Inside each 400 A drawer, one bracket carries the interlock levers and the front bearing of the racking screw. Four per cabinet make 2400 a year. x is from the frame's left, y back from the frame's front with the drawer pushed home (its door's face is at y -25), z above its shelf.

- Drawer floor: z 8. Two 5.5 thread-forming screws come up at (215, 105) and (250, 85).
- Breaker shaft, 8 square, to be steadied: x 237, z 140.
- Lock bolt, 3 thick, back face y 63.8, slides vertically on an M4 shoulder screw at x 237, z 185. Its wing sweeps down to z 104.5, out to x 325.
- Latch lever: M4 shoulder screw at y 40, z 24, seat x 319.
- Position flag: the same screw at y 110, z 22, seat x 302.8. Its 3 mm arm runs forward, below z 40.
- Racking screw's bush, 14 outside: x 270, z 40. Winding out pushes it forward with up to 1100 N, where the crank's coupling slips.

The racking screw sets the shape. It pushes forward 32 mm above the floor, while the fixing screws lie behind the upright plate. Two cheeks therefore run forward to y 28 and stand on heels. About those, the two screws together hold 1100 x 32 / 67 = 525 N; tipping about the plate's own fold, whose round meets the floor at y 68, would make it 1100 x 32 / 27 = 1300 N.

All pivots sit on one piece of 2 mm galvanised steel, punched and folded, so the levers keep their places to each other.

- Drawn collars give the M4 screws 3.3 mm of thread in 2 mm sheet.
- The bush has a collar too, for a seat 6 mm long, reamed after forming.
- An 11.6 mm hole steadies the square shaft, which is 11.3 across its corners.
- The right cheek carries the latch but ends at z 101.5, 3 mm below the bolt's wing at its lowest.
- A window low in the plate passes the flag's arm, and an ear folded from the foot holds its pivot.

CAD program (build123d, mm):

```python
"""Tall mechanism bracket."""

from math import radians, sin, tan
from types import SimpleNamespace
from build123d import *

T = 2
RELIEF = 5
TAP_COLLAR, BUSH_COLLAR = 1.3, 4  # heights of drawn collars
PILOT = 4.4
FACE = -25
SHAFT_X = 237
RACK_X = 270
RACK_Z = 40
BUSH_D = 14
TRAY_Z = 6
DECK = TRAY_Z + T
BRACKET_X, BRACKET_FOOT, BRACKET_Y, BRACKET_SCREWS = 200, 92, 64, [(215, 105), (250, 85)]
SMALL_THREAD = 4
THROW = 5
BOLT_GUIDE = 45
BOLT_WING = 114.5
FLAG_PIVOT = (110, 22)
LATCH_PIVOT = (40, 24)
SHOULDER = 3.4
TALL = SimpleNamespace(
    name="Tall", amps=400, pitch=300, wall=280, shaft_z=140, hinge=180, yoke="Tall hinge yoke", pin="Tall hinge pin", rail="Tall tie rail",
    locks=(100, 225), lever=95, tail=30, window=(285, 321, 55, 77), flag_x=304.5,
    cheek=319, latch_x=320.7, nose=4, button=(9, 12), button_at=(FACE - 4, 42.5), latch_hole=(-5.5, 10.5, RACK_Z - 8, RACK_Z + 8, 3),
    case=(255, 140, 100), base_y=250, pad=26, poles=45, stud_x=112, stud=10, link_w=30, run_x=78, clip="Jaw spring", clip_t=0.8, mounts=[(u, v) for u in (-85, 85) for v in (-22.5, 22.5)])
CUT = Mode.SUBTRACT


def outline(*corners):
    """A face through corners (u, v) or (u, v, radius)."""
    points, ends, edges = [Vector(c[:2]) for c in corners], [], []
    for k, corner in enumerate(corners):
        here, r = points[k], corner[2] if len(corner) > 2 else 0
        back, on = (points[k - 1] - here).normalized(), (points[(k + 1) % len(points)] - here).normalized()
        half = radians(back.get_angle(on)) / 2
        ends.append((here + back * r / tan(half), here + on * r / tan(half)))
        if r:
            edges.append(Edge.make_three_point_arc(ends[k][0], here + (back + on).normalized() * (r / sin(half) - r), ends[k][1]))
    edges += [Edge.make_line(a[1], b[0]) for a, b in zip(ends, ends[1:] + ends[:1]) if (a[1] - b[0]).length > 1e-5]
    face = Face(Wire.combine(edges, tol=1e-4)[0])
    return face if face.normal_at().Z > 0 else -face


def folded(path, t, side=1, r=None):
    """The section of a strip of thickness t bent along a path; the metal lies to its left (1), its right (-1) or astride it (0)."""
    points, r = [Vector(p) for p in path], r or t
    ways = [(b - a).normalized() for a, b in zip(points, points[1:])]
    left, right = [], []
    for point, before, after in zip(points, ways[:1] + ways, ways + ways[-1:]):
        mitre, turn = Vector(0, 0, 1).cross(before + after) / (1 + before.dot(after)), round(before.cross(after).Z, 6)
        for edge, sign in ((left, 1), (right, -1)):
            at = point + mitre * t * (side + sign) / 2
            edge.append((at.X, at.Y, 0 if not turn else r if turn * sign > 0 else r + t))
    return outline(*right, *left[::-1])


def rect(u0, u1, v0, v1, r=0):
    return outline((u0, v0, r), (u1, v0, r), (u1, v1, r), (u0, v1, r))


def rects(w, h, points=((0, 0),), r=0):
    face = rect(-w / 2, w / 2, -h / 2, h / 2, r)
    return [Pos(u, v) * face for u, v in points]


def discs(d, points=((0, 0),)):
    return [Pos(u, v) * Face(Wire.make_circle(d / 2)) for u, v in points]


def on_x(x, *faces):
    """Faces drawn in (y, z), on the plane at x, facing +x."""
    return Sketch([Plane.YZ.offset(x) * f for f in faces])


def on_y(y, *faces):
    """Faces drawn in (x, z), on the plane at y, facing +y."""
    return Sketch([Plane((0, y, 0), (1, 0, 0), (0, 1, 0)) * upward(f.mirror(Plane.XZ)) for f in faces])


def on_z(z, *faces):
    """Faces drawn in (x, y), on the plane at z, facing +z."""
    return Sketch([Plane.XY.offset(z) * f for f in faces])


def upward(face):
    return face if face.normal_at().Z > 0 else -face


def bolt_guide(size):
    return [(SHAFT_X, size.shaft_z + BOLT_GUIDE)]


def pivot_side(x):
    """The way from the mechanism bracket to a lever at x, and the face that carries its shoulder screw."""
    way = 1 if x > SHAFT_X else -1
    return way, x - way * SHOULDER / 2


size = TALL

left, right, back, top, tapped = BRACKET_X, size.cheek, BRACKET_Y + T, size.shaft_z + 58, T + TAP_COLLAR
(way, ear), (outward, cheek) = pivot_side(size.flag_x), pivot_side(size.latch_x)
with BuildPart() as bracket:
    extrude(on_x(left + 5, folded([(BRACKET_Y, top), (BRACKET_Y, DECK), (FLAG_PIVOT[0] + 12, DECK)], T)), BRACKET_FOOT)
    extrude(on_z(DECK + 5, folded([(right, 28), (right, back), (left, back), (left, 28)], T)), top - DECK - 5)
    extrude(on_z(DECK, *rects(T, 16, [(left + T / 2, 36), (right - T / 2, 36)])), 5)  # heels
    extrude(on_x(left, outline((28, 45), (50, top), (28, top))), right - left, mode=CUT)
    extrude(on_x(cheek, rect(0, back, BOLT_WING - 2 * THROW - 3, top)), -outward * RELIEF, mode=CUT)  # the lock bolt's wing passes here
    extrude(on_y(FLAG_PIVOT[0], folded([(SHAFT_X, DECK), (ear, DECK), (ear, FLAG_PIVOT[1] + 9)], T, way)), 12, both=True)
    for side, face, pivot in ((way, ear, FLAG_PIVOT), (outward, cheek, LATCH_PIVOT)):
        extrude(on_x(face, *discs(SMALL_THREAD + T, [pivot])), -side * tapped)
        extrude(on_x(face, *discs(SMALL_THREAD, [pivot])), -side * tapped, mode=CUT)
    extrude(on_y(BRACKET_Y, *discs(SMALL_THREAD + T, bolt_guide(size))), tapped)
    extrude(on_y(BRACKET_Y, *discs(11.6, [(SHAFT_X, size.shaft_z)]), *discs(SMALL_THREAD, bolt_guide(size))), tapped, mode=CUT)
    extrude(on_z(DECK, *discs(PILOT, BRACKET_SCREWS)), T, mode=CUT)
    if size is TALL:
        extrude(on_y(back, *discs(BUSH_D + T, [(RACK_X, RACK_Z)])), BUSH_COLLAR)
        extrude(on_y(BRACKET_Y, *discs(BUSH_D, [(RACK_X, RACK_Z)])), T + BUSH_COLLAR, mode=CUT)
        extrude(on_y(BRACKET_Y, rect(left + 5 + BRACKET_FOOT, size.flag_x + 4, DECK, RACK_Z)), T, mode=CUT)  # the flag's arm passes here

result = bracket.part
```
